- Spacer between two level shelves; four of them hold up a screw feeder.
- The upper shelf's underside must lie 44 mm above the lower shelf's top face, to bring the feeder to its pick-up height.
- On each shelf the four axes form a rectangle of 258 × 136 mm.
- M5 screws come through both shelves on the spacer's axis and reach 8 mm into each end.
- Feeder and upper shelf weigh about 6.5 kg together. The feeder stands toward the front, so each front spacer carries about 20 N.
- Indoors, with light vibration. 2,400 a year.

With 20 N on it at most, this spacer is sized by its threads and its seat. I choose 14 mm round bar in 6061-T6. It leaves 4.5 mm of wall round an M5 thread and a broad ring against each shelf, so the shelf stands square when the screw is tightened.

Length is the one size that matters, since four unequal spacers would rock the feeder. Both ends are faced to 44 mm on the lathe.

Each end has its own blind thread. The two drillings leave about 17 mm solid between them, so the screws can't meet. A 0.5 mm chamfer at each rim keeps burrs off the seat. The bar's bright surface stays as it is.

The model, in build123d:

```python
"""Shelf standoff."""

import math
from dataclasses import dataclass
from functools import cache
from build123d import *

UP = (0, 0, 1)
DOWN = (0, 0, -1)
PITCH = {3: 0.5, 4: 0.7, 5: 0.8, 6: 1.0, 8: 1.25, 16: 2.0}
DRILL_POINT = 140
STANDOFF_D = 14
STANDOFF_H = 44


def facing(point, way):
    return Plane(point, z_dir=way).location


def point_of(frame, *point):
    return tuple(round(v, 3) for v in (frame * Pos(*point)).position)


def way_of(frame, way):
    return tuple(round(b - a, 4) for a, b in zip(frame.position, (frame * Pos(*way)).position))


def outline(points):
    """A polygon as a face in the XY plane; a third number rounds that corner."""
    with BuildSketch() as sketch:
        Polygon(*[p[:2] for p in points], align=None)
        for x, y, radius in (p for p in points if len(p) == 3):
            fillet(sketch.vertices().sort_by_distance((x, y, 0))[0], radius)
    face = sketch.face()
    return face if face.normal_at().Z > 0 else -face


def turned(points, mode=Mode.ADD):
    """A body of revolution about Z, from (radius, z) corners."""
    revolve(Plane.XZ * outline(points), Axis.Z, mode=mode)


@dataclass
class Screws:
    """A pattern of like screws. points: where the heads bear; grip: what they clamp; sunk: depth of the counterbore."""

    head: str
    d: int
    length: float
    grip: float
    up: tuple
    points: list
    sunk: float = 0
    locked: bool = False

    @property
    def name(self):
        return f"{self.head} screw {'M' * (self.d in PITCH)}{self.d}x{self.length}" + " with thread lock" * self.locked

    def seen_from(self, frame, sunk=None):
        return Screws(self.head, self.d, self.length, self.grip, way_of(frame, self.up),
            [point_of(frame, *p) for p in self.points], self.sunk if sunk is None else sunk)

    def threads(self, depth):
        """The tapped holes that a bought part has for these screws."""
        return [thread(False, self.d, Vector(p) - Vector(self.up) * self.grip, Vector(p) - Vector(self.up) * (self.grip + depth)) for p in self.points]


def thread(male, d, start, end, pitch=None):
    return {"male": male, "d": d, "pitch": pitch or PITCH[d], "from": [round(v, 3) for v in start], "to": [round(v, 3) for v in end]}


@cache
def hole_form(*corners):
    with BuildPart() as form:
        turned([(0, corners[0][1]), *corners, *([(0, corners[-1][1])] if corners[-1][0] else [])])
    return form.part


def sink(form, screws):
    with Locations(*[facing(p, screws.up) for p in screws.points]):
        add(form, mode=Mode.SUBTRACT)


def blind_form(d, top, engaged):
    """A blind tapped hole: thread, the drilled room under it, and the drill's point."""
    depth = math.ceil(engaged + 1.5 * PITCH[d])
    drilled, core = depth + math.ceil(4 * PITCH[d]) / 2 + 0.5, round(d - PITCH[d], 1) / 2
    return hole_form((d / 2, top), (d / 2, top - depth), (core, top - depth), (core, top - drilled),
        (0, top - drilled - core / math.tan(math.radians(DRILL_POINT / 2))))


def tapped(*patterns, through=0):
    """Tapped holes: blind, or through a wall of that thickness."""
    for s in patterns:
        sink(hole_form((s.d / 2, -s.grip), (s.d / 2, -s.grip - through)) if through else blind_form(s.d, -s.grip, s.length - s.grip), s)


def tapped_at(d, engaged, up, points):
    """Blind tapped holes with their mouths at the points; engaged is how far the screw reaches in."""
    tapped(Screws("Stud", d, engaged, 0, up, points))


@cache
def make_shelf_standoff():
    with BuildPart() as standoff:
        Cylinder(STANDOFF_D / 2, STANDOFF_H, align=(Align.CENTER, Align.CENTER, Align.MIN))
        chamfer(standoff.edges().filter_by(GeomType.CIRCLE), 0.5)
        tapped_at(5, 8, DOWN, [(0, 0, 0)])
        tapped_at(5, 8, UP, [(0, 0, STANDOFF_H)])
    return standoff.part


result = make_shelf_standoff()
```
